Inside a robot's elbow, cables for the wrist must pass above a belt pulley and then turn down into the hollow axis at its centre. This part holds them there, and holds four plug pairs, two of these cables and two of the belt's motor, at which the leads part for service. It is fixed to an upright bulkhead; the datum is the pulley's axis on the bulkhead's face. Two M4 threads lie at x = ±24, y = 34 mm. Round them the bulkhead reaches only 32 mm to each side of the axis and 42 above it; beyond that the way through is open for the plugs. The pulley is 49 mm across, and its belt leaves downward. The plugs need windows 7.3 mm high and 19.3, 22.3, 10.3 and 13.3 wide. The wrist's bundle is to be tied about 46 mm out from the bulkhead and 66 above the axis. A cover leaves room to 78 mm above the axis and 60 out. Expect a 30 N pull at the tie. The line builds 600 elbows a year.

Plugs want an upright plate and the tie wants a shelf, so one sheet with one bend does both. It is 2 mm S355MC, laser-cut with its windows and zinc plated.

The upright is 85 mm wide and starts 26 mm above the axis, just outside the pulley's radius of 24.5. The two wrist plugs sit one above the other near the middle, and the two smaller ones to one side, clear of the screws.

A tongue 34 mm wide rises to 74 mm and bends outward to 56. The bundle hangs under it, high over the pulley. Notches 10 mm from its end keep the tie in place. A 30 N pull gives 30 × 46 = 1.4 N m. The weak spot is beside the upper window, which leaves 34 − 22.3 = 11.7 mm of the tongue's width. On 11.7 × 2² / 6 = 7.8 mm³ that is 177 MPa. Plain DC01 is sure to hold only 140, so a tongue of it could stay bent after the expected pull. Hence the S355MC, whose yield of 355 MPa is twice the stress, and which still takes the bend's inner radius of 2 mm. The pull still has to be tested.

The part in CadQuery (millimetres):

```python
"""Elbow bracket. Panel-mount plugs latch into its windows, and its tongue holds the wrist's leads high over the J4 pulley."""

import cadquery as cq

CLEAR = {3: 3.4, 4: 4.5, 5: 5.5, 6: 6.6, 8: 9, 10: 11, 14: 15.5}
SOCKETS = {"Mega-Fit 2x3": (18.8, 13.4, 11.5), **{f"Micro-Fit 2x{pins}": (3 * pins + 1.3, 7.3, 6.5) for pins in (3, 4, 6, 7)}}
ENCODER_PLUG = "Micro-Fit 2x4"
TIE_NOTCH = (5, 6, 10)
PLUG_PLATE, PLUG_TONGUE = (2, -54, 31, 26, 60), (-16, 34, 74, 56)  # over the J4 pulley: sheet, left, right, low, high; its tongue's middle, width, height and length
PLUG_PAIRS = {"wrist power": ("Micro-Fit 2x6", -16, 49), "wrist encoder": ("Micro-Fit 2x7", -16, 61), "J4 power": ("Micro-Fit 2x3", -43, 36), "J4 encoder": (ENCODER_PLUG, -43, 51)}
PLUG_PLATE_TAPS = [(-24, 34), (24, 34)]


def plug_plate_face(tongue_end):
    """The upright of the elbow's bracket, with a window for each plug pair."""
    (_, left, right, low, high), (middle, width, *_) = PLUG_PLATE, PLUG_TONGUE
    face = (
        cq.Sketch()
        .push([((left + right) / 2, (low + high) / 2)])
        .rect(right - left, high - low)
        .reset()
        .vertices()
        .fillet(4)
        .reset()
        .push([(middle, (low + tongue_end) / 2)])
        .rect(width, tongue_end - low)
        .reset()
    )
    for plug, x, y in PLUG_PAIRS.values():
        face = face.push([(x, y)]).rect(*SOCKETS[plug][:2], mode="s").reset()
    return face.push(PLUG_PLATE_TAPS).circle(CLEAR[4] / 2, mode="s").reset().clean()


t, (middle, width, top, length) = PLUG_PLATE[0], PLUG_TONGUE  # S355MC: a tongue of DC01 could stay bent beside the upper window
plate = cq.Workplane("XY").placeSketch(plug_plate_face(top - 3 * t)).extrude(t)
tongue = (
    cq.Workplane("YZ", origin=(middle, 0, 0))
    .moveTo(top - 3 * t, 0)
    .lineTo(top - 2 * t, 0)
    .tangentArcPoint((2 * t, 2 * t))
    .lineTo(top, length)
    .lineTo(top - t, length)
    .lineTo(top - t, 2 * t)
    .tangentArcPoint((-t, -t))
    .lineTo(top - 3 * t, t)
    .close()
    .extrude(width / 2, both=True)
)
notches = (
    cq.Workplane("XY", origin=(middle, top, length - TIE_NOTCH[2]))
    .pushPoints([(side * width / 2, 0) for side in (-1, 1)])
    .box(2 * TIE_NOTCH[0], 3 * t, TIE_NOTCH[1])
)
bracket = plate.union(tongue).cut(notches)

result = bracket
```
